This is the backbone of a twin-head vacuum pump; 3,000 are needed a year. Measure from the motor's mounting face, z = 0, and the pump's centre. A 5.8 kg motor hangs below on four M6 screws at (±51, ±56), with 8 mm dowel sleeves round two opposite ones, 4 mm deep. Two heads, 116 mm square with cut corners, sit at y = ±80.5, z = 22.5, each on four M6 screws at ±44 from its centre. Each head clamps a rubber diaphragm, 107 mm across with a 1.9 mm rim, by a land reaching 3.7 mm below that seam; the diaphragm's middle moves 7.5 mm on a rod from below, loaded with 520 N. End panels take M5 screws at x = ±28, z = 13.5 on faces at y = ±138. It also takes an M16 × 1.5 cord gland, four M4 screws for cable ties and earth, and 2.5 mm pins at (±56.5, ±80.5), and covers a box 127 mm wide.

The motor's face, both seams and the diaphragm seats must stay true to each other, so they belong in one piece. At this volume that is a die casting in A380, with walls mostly 3 to 4.5 mm thick and at least 0.4 mm of stock on the machined faces.

A long deck carries two eight-sided risers. Between them a hollow bridge, 27 mm wide and 21.5 mm high, stiffens the 45 mm of low deck. The underside is cored out, leaving bosses for the motor, pins and ties.

Each riser has a 108 mm recess, 5.3 mm deep. Under a land of 3.7 mm that leaves 1.6 mm for the 1.9 mm rim, a squeeze of 16% set by metal. The throat is 94.8 mm wide, and its edge is rounded to 1.5 mm because the rubber rolls over it on every stroke. The motor's threads reach 14.5 mm deep, since aluminium needs more length than steel for the same M6.

The model, in FreeCAD:

```python
"""Casing."""

import math
import FreeCAD as App
import Part
from FreeCAD import Vector

DRAFT, CORE_DRAFT, STOCK, WALL = 1.5, 3, 0.4, 3.5  # die castings
G14 = 13.16
TAP_DRILL = {3: 2.5, 4: 3.3, 5: 4.2, 6: 5, G14: 11.8, 16: 14.5}
UP, DOWN = Vector(0, 0, 1), Vector(0, 0, -1)


def four(x, y):
    return [(x, y), (-x, y), (-x, -y), (x, -y)]


WIDTH = 127
BOX_TOP = 145
TAB_SCREW_X, TAB_SCREW_Z = 28, 158.5
HEAD_Y, HEAD_W, HEAD_CORNER = 80.5, 116, 16
DECK_W, DECK_H, DECK_FRONT, END_Y = 124.5, 11.5, -113.5, 138
RISER_H, RISER_PLATE, NOSE_Z = 22.5, 8, 5
BRIDGE_W, BRIDGE_H = 27, 21.5
NOTCH_R, NOTCH_Y = 3, (0, 115.5)
GLAND_X, GLAND_THREAD = 45, 8
WALL_PINS = four(56.5, HEAD_Y)
PIN_D = 2.5
PIN_DEPTH = 8
HEAD_SCREWS = four(44, 44)
MOTOR_SCREWS = four(51, 56)
DOWELS = MOTOR_SCREWS[::2]
DOWEL_D = 8
DOWEL_L = 8
TIE_SCREWS, BOND_SCREW, BOSS_Z = [(53, 19), (53, -19), (53, -100)], (-53, -100), NOSE_Z + 1
WIRE_SCREWS, WIRE_TAPPED, MOTOR_TAPPED = [*TIE_SCREWS, BOND_SCREW], 7.8, 14.5
RECESS_D = 108
SPIGOT_H = 3.7
RIM_GAP = 1.6
THROAT_D, THROAT_R = 95, 1.5


def outline(points, radius, z):
    """A wire at a radius around convex, counterclockwise points."""
    arcs = []
    for i, (x, y) in enumerate(points):
        x0, y0 = points[i - 1]
        x1, y1 = points[(i + 1) % len(points)]
        start = math.atan2(y - y0, x - x0) - math.pi / 2
        turn = (math.atan2(y1 - y, x1 - x) - math.pi / 2 - start) % (2 * math.pi)
        arcs.append([
            Vector(x + radius * math.cos(a), y + radius * math.sin(a), z)
            for a in (start, start + turn / 2, start + turn)
        ])
    edges = []
    for i, arc in enumerate(arcs):
        edges.append(Part.Arc(*arc).toShape())
        edges.append(Part.LineSegment(arc[2], arcs[(i + 1) % len(arcs)][0]).toShape())
    return Part.Wire(edges)


def round_end(solid, z, radius):
    return solid.makeFillet(radius, [e for e in solid.Edges if abs(e.CenterOfMass.z - z) < 1e-5])


def cast(points, radius, z, height, edge=0.0, draft=DRAFT):
    """Extrudes an outline with draft and rounds its far edge."""
    inset = abs(height) * math.tan(math.radians(draft))
    far = z + height
    solid = Part.makeLoft([outline(points, radius, z), outline(points, radius - inset, far)], True, True)
    return round_end(solid, far, edge) if edge else solid


def cast_block(width, length, height, edge, draft=DRAFT):
    """A sharp-cornered block on z = 0 with draft and a rounded top edge."""
    inset = height * math.tan(math.radians(draft))
    x, y = width / 2, length / 2
    # a wedge narrows along Y, so it is stood up
    wedge = Part.makeWedge(-x, 0, -y, inset - y, inset - x, x, height, y, y - inset, x - inset)
    return round_end(wedge.rotated(Vector(0, 0, 0), Vector(1, 0, 0), 90), height, edge)


def blend(lumps, radius):
    """Joins convex lumps that stand on z = 0 and fillets the edges where they meet."""
    body = lumps[0].fuse(lumps[1:]).removeSplitter().Solids[0]
    inner = []
    for edge in body.Edges:
        middle = Part.Vertex(edge.valueAt((edge.FirstParameter + edge.LastParameter) / 2))
        touching = [lump for lump in lumps if lump.Shells[0].distToShape(middle)[0] < 1e-3]
        if middle.Z > 1e-3 and len(touching) > 1:
            inner.append(edge)
    return body.makeFillet(radius, inner)


def holes(body, points, axis, d, depth):
    return body.cut([Part.makeCylinder(d / 2, depth, Vector(*point), axis) for point in points])


def tapped(body, points, axis, d, depth, drilled):
    body = holes(body, points, axis, d, depth)
    return holes(body, points, axis, TAP_DRILL[d], drilled)


def at_level(points, z):
    return [(x, y, z) for x, y in points]


def turned(section):
    """Revolves a closed section in the XZ plane about Z."""
    return Part.Face(section).revolve(Vector(0, 0, 0), UP, 360)


def octagon(centre, inset=0.0):
    """Centres of the 4 mm corner arcs."""
    half = HEAD_W / 2 - inset
    a = half - 4
    b = half - (HEAD_CORNER - 0.6 * inset) - 4 * math.tan(math.pi / 8)
    points = [(a, b), (b, a), (-b, a), (-a, b), (-a, -b), (-b, -a), (b, -a), (a, -b)]
    return [(x, y + centre) for x, y in points]


def slot(x, y, length, width, angle=0):
    """Centres of the end arcs, and their radius."""
    reach = (length - width) / 2
    dx, dy = reach * math.cos(math.radians(angle)), reach * math.sin(math.radians(angle))
    return [(x - dx, y - dy), (x + dx, y + dy)], width / 2


RISERS = [-HEAD_Y, HEAD_Y]
RISER_SCREWS = [(x, y + centre) for centre in RISERS for x, y in HEAD_SCREWS]
TAB_HOLES = [(x, TAB_SCREW_Z - BOX_TOP) for x in (-TAB_SCREW_X, TAB_SCREW_X)]


def core_pin(x, y, z, d, depth):
    """A tapered pin that reaches up from a face."""
    return Part.makeCone(d / 2, d / 2 - depth / 50, depth, Vector(x, y, z))


def casing_outside():
    middle = (END_Y + DECK_FRONT - STOCK) / 2
    corners = four(DECK_W / 2 - 3, (END_Y - DECK_FRONT - STOCK) / 2 - 3)
    lumps = [cast([(x, y + middle) for x, y in corners], 3, 0, DECK_H, 2)]
    for centre in RISERS:
        lumps.append(cast(octagon(centre), 4, RISER_H + STOCK, -RISER_H - STOCK, draft=-DRAFT))
    lumps.append(cast_block(BRIDGE_W, HEAD_Y, BRIDGE_H, 1.5))
    body = blend(lumps, 1.2)
    notches = [Part.makeCone(NOTCH_R, NOTCH_R + 0.4, DECK_H, Vector(DECK_W / 2 + 1.5, y, 0)) for y in NOTCH_Y]
    notches += [notch.mirror(Vector(0, 0, 0), Vector(1, 0, 0)) for notch in notches]
    return body.cut(notches)


def nose_gap():
    """The skirt stops short of the front riser's end."""
    front = DECK_FRONT + STOCK
    back = front - HEAD_W
    lean = (NOSE_Z + STOCK) * math.tan(math.radians(4))
    section = Part.makePolygon([
        Vector(-WIDTH, front, -STOCK),
        Vector(-WIDTH, front - lean, NOSE_Z),
        Vector(-WIDTH, back, NOSE_Z),
        Vector(-WIDTH, back, -STOCK),
        Vector(-WIDTH, front, -STOCK),
    ])
    return Part.Face(section).extrude(Vector(2 * WIDTH, 0, 0))


def casing_casting():
    under = RISER_H - RISER_PLATE
    # the cored underside
    middle = (END_Y + DECK_FRONT - STOCK) / 2
    corners = four(DECK_W / 2 - WALL - 3, (END_Y - DECK_FRONT) / 2 - WALL - 3)
    room = cast([(x, y + middle) for x, y in corners], 3, 0, DECK_H - WALL - 1, 1.5, CORE_DRAFT)
    hollows = [cast(octagon(centre, WALL - 1), 4, 0, under, 1.5, CORE_DRAFT) for centre in RISERS]
    hollows.append(cast_block(BRIDGE_W - 2 * WALL, HEAD_Y, under, 1.5, CORE_DRAFT))
    room = room.fuse(hollows).removeSplitter()

    slots = [slot(x + math.copysign(4, x), y, 21, 13) for x, y in MOTOR_SCREWS]
    slots += [slot(x + math.copysign(3, x), y, 14, 8) for x, y in WALL_PINS]
    slots += [slot(x + math.copysign(4, x), y, 18.5, 10.5) for x, y in WIRE_SCREWS]
    room = room.cut([cast(points, r, under, -under, 0, CORE_DRAFT) for points, r in slots])
    room = room.cut(Part.makeCone(10.8, 11.3, GLAND_THREAD, Vector(GLAND_X, 0, DECK_H - GLAND_THREAD)))

    reach = math.hypot(*HEAD_SCREWS[0]) + 2
    slots = []
    for centre in RISERS:
        for angle in (45, 135, 225, 315):
            a = math.radians(angle)
            slots.append(slot(reach * math.cos(a), centre + reach * math.sin(a), 16, 12, angle))
    slots += [slot(x, y, 18, 10, 90) for x, y in four(TAB_SCREW_X, END_Y - 5)]
    room = room.cut([cast(points, r, under, BOSS_Z - under, 0, CORE_DRAFT) for points, r in slots])

    body = casing_outside().cut(room)
    body = body.cut(nose_gap())
    seat, r = RISER_H - SPIGOT_H - RIM_GAP + STOCK, RECESS_D / 2 - STOCK
    throat = turned(Part.makePolygon([
        Vector(0, 0, under),
        Vector(THROAT_D / 2 - 0.1, 0, under),
        Vector(THROAT_D / 2 + 0.1, 0, seat),
        Vector(r - 0.3, 0, seat),
        Vector(r, 0, RISER_H + STOCK),
        Vector(0, 0, RISER_H + STOCK),
        Vector(0, 0, under),
    ]))
    body = body.cut([throat.translated(Vector(0, centre, 0)) for centre in RISERS])
    return body.cut([core_pin(x, y, -STOCK, 3.1, 11.5) for x, y in WIRE_SCREWS[2:]])


casing = casing_casting()
casing = casing.common(Part.makeBox(WIDTH, 2 * END_Y, RISER_H, Vector(-WIDTH / 2, -END_Y, 0)))

# the diaphragm rolls off a rounded edge
seat, r = RISER_H - SPIGOT_H - RIM_GAP, THROAT_D / 2 - 0.1
roll = Part.Arc(
    Vector(r, 0, seat - THROAT_R),
    Vector(r + THROAT_R * (1 - math.sqrt(0.5)), 0, seat - THROAT_R * (1 - math.sqrt(0.5))),
    Vector(r + THROAT_R, 0, seat),
).toShape()
sides = Part.makePolygon([
    Vector(r + THROAT_R, 0, seat),
    Vector(RECESS_D / 2, 0, seat),
    Vector(RECESS_D / 2, 0, RISER_H),
    Vector(0, 0, RISER_H),
    Vector(0, 0, seat - 2),
    Vector(r, 0, seat - 2),
    Vector(r, 0, seat - THROAT_R),
])
recess = turned(Part.Wire([roll] + sides.Edges))
casing = casing.cut([recess.translated(Vector(0, centre, 0)) for centre in RISERS])

casing = holes(casing, at_level(RISER_SCREWS, RISER_H), DOWN, 6, RISER_H)
casing = holes(casing, [(GLAND_X, 0, DECK_H)], DOWN, 16, DECK_H)  # M16 x 1.5 for the gland
casing = tapped(casing, at_level(MOTOR_SCREWS, 0), UP, 6, MOTOR_TAPPED, MOTOR_TAPPED + 1.5)
casing = holes(casing, at_level(DOWELS, 0), UP, DOWEL_D, DOWEL_L / 2)
casing = holes(casing, at_level(WALL_PINS, 0), UP, PIN_D, PIN_DEPTH + 1)
casing = tapped(casing, at_level(WIRE_SCREWS, 0), UP, 4, WIRE_TAPPED, WIRE_TAPPED + 1.2)
for end in (-1, 1):
    casing = tapped(casing, [(x, end * END_Y, z) for x, z in TAB_HOLES], Vector(0, -end, 0), 5, 8.5, 10)

result = casing.removeSplitter()
Part.show(result)
```
